This is the right half of the cargo pod's middle section on a delivery drone: 100 a year. An inner frame carries parcel and batteries; the shell keeps weather out, stiffens the frame against twist and gives the pod its shape.

Datum: x aft from the front seam, z up from the shell's outside under the keel. The shell ends at x = 486. The whole pod is an ellipse, 220 wide and 270 high, easing to 216 x 261 at the front. The frame's edges lie 1.2 mm under the outside. It has a ring at each end, 4 mm bulkheads that start at x = 67 and x = 430, and a 3 mm keel between these. The pylon stands on the roof from x = 82 to 460. Landing pads are glued under the belly up to x = 240 and from x = 401 on, 30 mm or more to each side.

It must leave open:
- a hatch, x 120 to 410, z 48 to 222, corners 20 mm;
- a 20 mm power socket at x = 55, z = 192;
- in the roof, 11 mm pillars at x = 185 and 322, both 14 mm from the centre plane, and cable ways of 12 mm at x = 150, 12 mm out, and 18 mm at x = 260, 14 mm out.

Rain, sun and salt spray. Water must not collect.

A large, thin, doubly curved shell at 100 a year suits vacuum forming. The half ellipse opens steadily toward the centre plane, so it leaves a hollow tool without a split. The tool touches the outside, which is the face that has to be true and smooth.

I use ASA because it keeps its colour and toughness in sunlight. The sheet starts at 1.5 mm. Half the ellipse measures 386 mm round against a 270 mm opening, so it thins to about 1.5 x 270 / 386 = 1.05 mm. I design with 1.02 mm, which leaves about 0.2 mm for glue over the frame.

The hatch and socket openings are routed after forming, while the shell is still stiff all round. The roof holes have 0.5 mm over the pillars.

One 4 mm drain lies beside the keel, at x = 320 and 5 mm from the centre plane. Its near edge clears the keel by 1.5 mm and lies 135 x (1 - √(1 - (3 / 110)²)) = 0.05 mm above the lowest line. With the drain 14 mm from the centre plane this would be 135 x (1 - √(1 - (12 / 110)²)) = 0.8 mm, and water of that depth would stay. The keel parts the water, so the left half needs its own drain opposite. The bulkheads shut off the bays at both ends, where water can stand 17 mm deep before it runs over the rings into the cowls. The pads cover the belly there, so I ask the bulkheads' designer for a notch in each foot on both sides of the keel, 6 mm wide and high and 8 mm from the centre plane, to lead the water to the drains. Without these notches the end bays don't drain. The long edges are plain, without flanges. Along the belly they meet the other half over the keel, and over the pads beyond its ends. Along the roof only the rings and bulkheads back them; between these the bare seam would be a butt joint 1.02 mm thick, which a knock could open to the rain ahead of the pylon. So a strip of the ASA sheet, 8 mm wide, is glued behind this half's roof edge in each bay before the halves are joined. Half its width stands out to carry the left half. Its edges lie 1.2 mm under the outside, as the frame's do, to leave room for glue; the roof rises only 0.09 mm between them, so the strip is flat across. It clears rings, bulkheads and cable ways by 1 mm. The model shows strip, glue and shell as one.

The part in FreeCAD (millimetres):

```python
"""Right pod shell.

The origin isn't the brief's datum: the front seam lies at x = -100 and the belly's outside at z = 6.
So x here is the brief's x less 100, and z is the brief's z plus 6.
"""

import math
import FreeCAD as App
import Part
from FreeCAD import Vector

SEAM = 0.09  # half the bond line between two shells
FIT = 0.2  # play a side round the power socket
DRAIN = 4
POWER_BOARD_AT = (33, 0, 339)
POWER_INLET = (17, 12)
PYLON_BOLTS = [(x, y) for x in (85, 222) for y in (-14, 14)]  # 4 x M5
PILLAR_D = 11
POWER_RISER_D = 12
SIGNAL_RISER = (160, 14, 18)
POD_NOSE, POD_TAIL, POD_NOSE_Z, POD_TAIL_Z, POD_BOTTOM, POD_TOP = -374, 777, 123, 146, 6, 276
POD_HALF = 110
POD_RUNS = {"top": (414, 437, 2.6), "bottom": (250, 477, 2.9), "side": (340, 447, 2.6)}  # length of the nose's ellipse, length and power of the tail's curve
POD_SHEET, POD_WALL, POD_INSET = 1.5, 1.02, 1.2
ROOF_STRIPS, ROOF_STRIP_W = ((-88, -34), (-28, 329), (335, 374)), 8  # x from and to, behind the roof's seam: 1 mm clear of rings and bulkheads
FRONT_SEAM = -100
REAR_SEAM = 386
POD_DRAIN = (220, 5)  # x, and distance from the centre plane
BULKHEADS = (-33, 330)
BEAM_Z = 254
PANEL_Z = 198
PANEL_UNIT = (56, 24, 24)
MAIN_PLUG_D = 20
HATCH_X = (20, 310)
HATCH_Z = (54, 228)
HATCH_R = 20
POWER_RISER = (POWER_BOARD_AT[0] + POWER_INLET[0], POWER_INLET[1])


def block(x, y, z):
    """A box between three pairs of limits."""
    return Part.makeBox(x[1] - x[0], y[1] - y[0], z[1] - z[0], Vector(x[0], y[0], z[0]))


def shifted(points, by):
    """A line of points, moved to its right."""
    out = []
    for k, (x, z) in enumerate(points):
        (xa, za), (xb, zb) = points[max(k - 1, 0)], points[min(k + 1, len(points) - 1)]
        step = math.hypot(xb - xa, zb - za)
        out.append((x + by * (zb - za) / step, z - by * (xb - xa) / step))
    return out


def pod_line(name, inset):
    """The pod's back, belly or flank: an elliptic nose, a straight, and a pointed tail."""
    nose, tail, power = POD_RUNS[name]
    front, full, rear = {"top": (POD_NOSE_Z, POD_TOP, POD_TAIL_Z), "bottom": (POD_NOSE_Z, POD_BOTTOM, POD_TAIL_Z), "side": (0, POD_HALF, 0)}[name]
    turns = [k * math.pi / 600 for k in range(301)]
    points = [(POD_NOSE + nose * (1 - math.cos(t)), front + (full - front) * math.sin(t)) for t in turns]
    points += [(POD_TAIL - tail * (1 - k / 300), full + (rear - full) * (k / 300) ** power) for k in range(301)]
    return shifted(points, -inset if name == "bottom" else inset)


def pod_at(x, inset=0.0):
    """Middle height, half height and half width of the pod's elliptic section."""
    def line_at(name):
        line = pod_line(name, inset)
        (xa, va), (xb, vb) = next(pair for pair in zip(line, line[1:]) if pair[1][0] >= x)
        return va + (vb - va) * (x - xa) / (xb - xa)

    top, bottom = line_at("top"), line_at("bottom")
    return (top + bottom) / 2, (top - bottom) / 2, line_at("side")


def pod_z(x, y, inset=0.0):
    middle, high, wide = pod_at(x, inset)
    return middle + high * math.sqrt(1 - (y / wide) ** 2)


def pod_loft(xs, inset):
    sections = []
    for x in xs:
        middle, high, wide = pod_at(x, inset)
        ellipse = Part.Ellipse(Vector(x, 0, middle + high), Vector(x, -wide, middle), Vector(x, 0, middle))
        sections.append(Part.Wire([ellipse.toShape()]))
    return Part.makeLoft(sections, True, False, False, 8)


def pod_body(inset=0.0):
    """The whole pod, its sections closer together toward the nose."""
    start, end = POD_NOSE + inset + 0.05, POD_TAIL - 3 - 1.6 * inset
    return pod_loft([start + (end - start) * (1 - math.cos(k / 48 * math.pi * 0.7)) / (1 - math.cos(math.pi * 0.7)) for k in range(49)], inset)


ROOF_HOLES = [*((x, y, PILLAR_D + 0.5) for x, y in PYLON_BOLTS if y > 0), (*POWER_RISER, POWER_RISER_D), SIGNAL_RISER]


def hatch():
    box = block(HATCH_X, (0, 2 * POD_HALF), HATCH_Z)
    return box.makeFillet(HATCH_R, [e for e in box.Edges if e.BoundBox.YLength > POD_HALF])


def main_plug_hole():
    at = Vector(BULKHEADS[0] - PANEL_UNIT[2] / 2, 0, PANEL_Z)
    return Part.makeCylinder(MAIN_PLUG_D / 2 + FIT, 2 * POD_HALF, at, Vector(0, 1, 0))


def pod_drain():
    x, y = POD_DRAIN
    z = 2 * pod_at(x)[0] - pod_z(x, y)
    return Part.makeCylinder(DRAIN / 2, 10, Vector(x, y, z - 5))


def roof_strip(span, ys, depths):
    """A piece along the roof's seam, drawn in the side view: x, y and depth under the outside, each from and to."""
    xs = [span[0] + (span[1] - span[0]) * k / 16 for k in range(17)]
    upper, lower = ([Vector(x, ys[0], pod_z(x, ROOF_STRIP_W / 2, depth)) for x in xs] for depth in depths)
    above, below = Part.BSplineCurve(), Part.BSplineCurve()
    above.interpolate(upper)
    below.interpolate(lower)
    edges = [
        above.toShape(),
        Part.LineSegment(upper[-1], lower[-1]).toShape(),
        below.toShape(),
        Part.LineSegment(lower[0], upper[0]).toShape(),
    ]
    return Part.Face(Part.Wire(edges)).extrude(Vector(0, ys[1] - ys[0], 0))


part = pod_body().common(block((FRONT_SEAM + 2 * SEAM, REAR_SEAM - 2 * SEAM), (SEAM, 2 * POD_HALF), (0, 400)))
part = part.cut(pod_body(POD_WALL)).cut(pod_drain())
for span in ROOF_STRIPS:  # first the glue, which reaches into wall and strip, then the strip
    part = part.fuse(roof_strip(span, (SEAM, ROOF_STRIP_W / 2), (POD_WALL / 2, POD_INSET + POD_SHEET / 2))).removeSplitter()
    part = part.fuse(roof_strip(span, (-ROOF_STRIP_W / 2, ROOF_STRIP_W / 2), (POD_INSET, POD_INSET + POD_SHEET))).removeSplitter()
for x, y, d in ROOF_HOLES:
    part = part.cut(Part.makeCylinder(d / 2, 400 - BEAM_Z, Vector(x, y, BEAM_Z)))
part = part.cut(hatch()).cut(main_plug_hole())

result = part
Part.show(result)
```
